Six worms drive the joints of each prosthetic hand, so 1,500 are needed a year. Each turns a 20-tooth wheel of module 0.6 and must hold it still when the motor is off. Positions run along the worm's axis from the point opposite the wheel's centre, 9.5 mm away, positive away from the motor. The motor's 3 mm shaft, with a flat 1 mm from its centre, ends at −3.5 mm; it brings 0.25 N m at up to 270 rpm and may carry torque only. A thrust bearing's washer, 7.8 mm across, supports the worm at −7.5 mm, and a 5 × 9 × 2.5 mm ball bearing sits from −7.3 to −4.8 mm. Beyond the thread, a shim of 2.1 mm bore faces the worm at 1.9 mm, and a 2 mm blind bush runs from 2.3 to 4 mm. The housing's bore is 8.4 mm. The wheel delivers 2.1 N m at its peak, in MoS2 grease.

Holding still decides the thread. One start on a 6.96 mm pitch diameter gives a lead of 1.89 mm and an angle of 4.95°. That is below the friction angle of about 6.1° at a friction of 0.10, so the wheel can't turn the worm.

At 2.1 N m the wheel pushes with 2.1 / 0.00602 = 350 N while the flanks slide. I turn the worm from 16MnCr5 and case-harden it for a hard flank on a tough core, then grind both journals and polish the thread.

The thread is 8.15 mm across, inside the 8.4 mm bore, and both its ends are bevelled against feather edges. The foot is a 5 mm journal with a 6 mm shoulder, which fits the bearing's inner ring. The thread's groove enters this shoulder 0.28 mm deep, and would leave a feather edge at the bearing's face if it ran on through. So it ends at −4.3 mm, and the last 0.5 mm of the shoulder stays whole. Past the thread's end, the tool has 0.3 of a turn to draw out in. The far end is a 1.95 mm tip for the bush, and the face behind it meets the shim when the thrust reverses.

The shaft enters a D bore with 0.1 mm of play, so it passes on torque and no side load. The pilot hole runs 1 mm deeper, as room for the broach's chips. It holds 6.1 mm³ and they come to 1.85 mm² × 4.4 mm = 8.1 mm³ of solid steel, and to about three times as much when curled. So the broach is drawn out after each millimetre, whose curls take 5.6 mm³, and the pilot drill clears the hole each time and at the end.

CAD program (build123d, mm):

```python
"""Worm. It runs in its ball bearing and the blind bush. The shaft's D drives it, and takes neither thrust nor side load."""

import math
from build123d import *

MODULE = 0.6
TEETH = 20
PRESSURE = 20
CENTRES = 9.5
HELIX = 4.95  # under 5 degrees the worm holds a grip without current
LEAD = round(math.pi * MODULE / math.cos(math.radians(HELIX)), 3)
WHEEL_PITCH_D = MODULE * TEETH / math.cos(math.radians(HELIX))
WORM_PITCH_D = 2 * CENTRES - WHEEL_PITCH_D
WORM_D, WORM_ROOT_D, WORM_NECK_D, WORM_TIP_D = 8.15, 5.45, 5.3, 1.95
WORM_FOOT, WORM_SHOULDER, WORM_START, WORM_END, WORM_TIP = -7.5, -4.8, -3.1, 1.8, 3.8
WORM_BORE_L, WORM_BORE_PLAY, CHIP_ROOM = 4.4, 0.1, 1  # its D bore, and the pilot hole's depth beyond it
GROOVE_END = -4  # the groove's middle where it ends; its edge lies at -4.3, short of the shoulder's face
BEARING_BORE = 5
INNER_RING_D = 6
SHAFT_D = 3
SHAFT_FLAT = 1


def outline(plane, corners):
    """A sketch of straight sides through corners (u, v), rounded where a corner has a radius as well."""
    with BuildSketch(plane) as sketch:
        area = sum(a[0] * b[1] - a[1] * b[0] for a, b in zip(corners, [*corners[1:], corners[0]]))
        Polygon(*[c[:2] for c in corners][:: 1 if area > 0 else -1], align=None)
        for u, v, radius in (c for c in corners if len(c) > 2):
            fillet(sketch.vertices().sort_by_distance((u, v, 0))[0], radius)
    return sketch.sketch


def turned(corners):
    """A half section (radius, z), revolved about z."""
    with BuildPart() as part:
        revolve(outline(Plane.XZ, corners), Axis.Z)
    return part.part


def worm_blank(grinding=0.0):
    """Both ends of the thread are bevelled at its flank angle, against feather edges."""
    r, neck, end = WORM_D / 2, WORM_NECK_D / 2, WORM_TIP_D / 2 + grinding
    shoulder, journal = INNER_RING_D / 2, BEARING_BORE / 2 + grinding
    upper, lower = (round((r - root) * math.tan(math.radians(PRESSURE)), 2) for root in (neck, shoulder))
    return [(0, WORM_TIP), (end - 0.2, WORM_TIP), (end, WORM_TIP - 0.2), (end, WORM_END), (neck, WORM_END), (r, WORM_END - upper), (r, WORM_START + lower), (shoulder, WORM_START),
            (shoulder, WORM_SHOULDER), (journal, WORM_SHOULDER), (journal, WORM_FOOT + 0.2), (journal - 0.2, WORM_FOOT), (0, WORM_FOOT)]


def worm_gap(d):
    """Width of the worm's groove at a diameter."""
    return LEAD / 2 + (d - WORM_PITCH_D) * math.tan(math.radians(PRESSURE))


def shaft_section(plane, play):
    """The motor shaft's D, with play on its diameter."""
    with BuildSketch(plane) as sketch:
        Circle((SHAFT_D + play) / 2)
        with Locations((SHAFT_FLAT + play / 2, 0)):
            Rectangle(SHAFT_D, SHAFT_D, align=(Align.MIN, Align.CENTER), mode=Mode.SUBTRACT)
    return sketch.sketch


def worm_pilot():
    """Centre (x) and diameter of the largest hole inside the D."""
    return (SHAFT_FLAT - SHAFT_D / 2) / 2, SHAFT_FLAT + SHAFT_D / 2


low, high = WORM_ROOT_D, WORM_D + 0.4
flanks = [(d / 2, LEAD / 4 + side * worm_gap(d) / 2) for d, side in ((low, -1), (high, -1), (high, 1), (low, 1))]
with BuildPart() as groove:
    with BuildLine() as path:
        Helix(LEAD, LEAD, low / 2, center=(0, 0, LEAD / 4))
    sweep(outline(Plane.XZ, flanks), path.line, is_frenet=True)
start = GROOVE_END - LEAD / 4
along = Rot(0, 0, 360 * start / LEAD)  # keeps the groove on its helix; the blank turns too, so that its seam meets the groove's joints
with BuildPart() as part:
    add(along * turned(worm_blank()))
    for turn in range(4):
        add(along * Pos(0, 0, start + turn * LEAD) * groove.part, mode=Mode.SUBTRACT)
    extrude(shaft_section(Plane.XY.offset(WORM_FOOT), WORM_BORE_PLAY), WORM_BORE_L, mode=Mode.SUBTRACT)
    x, d = worm_pilot()
    with Locations((x, 0, WORM_FOOT)):
        add(turned([(0, 0), (d / 2, 0), (d / 2, WORM_BORE_L + CHIP_ROOM), (0, WORM_BORE_L + CHIP_ROOM + 0.3 * d)]), mode=Mode.SUBTRACT)

result = part.part
```
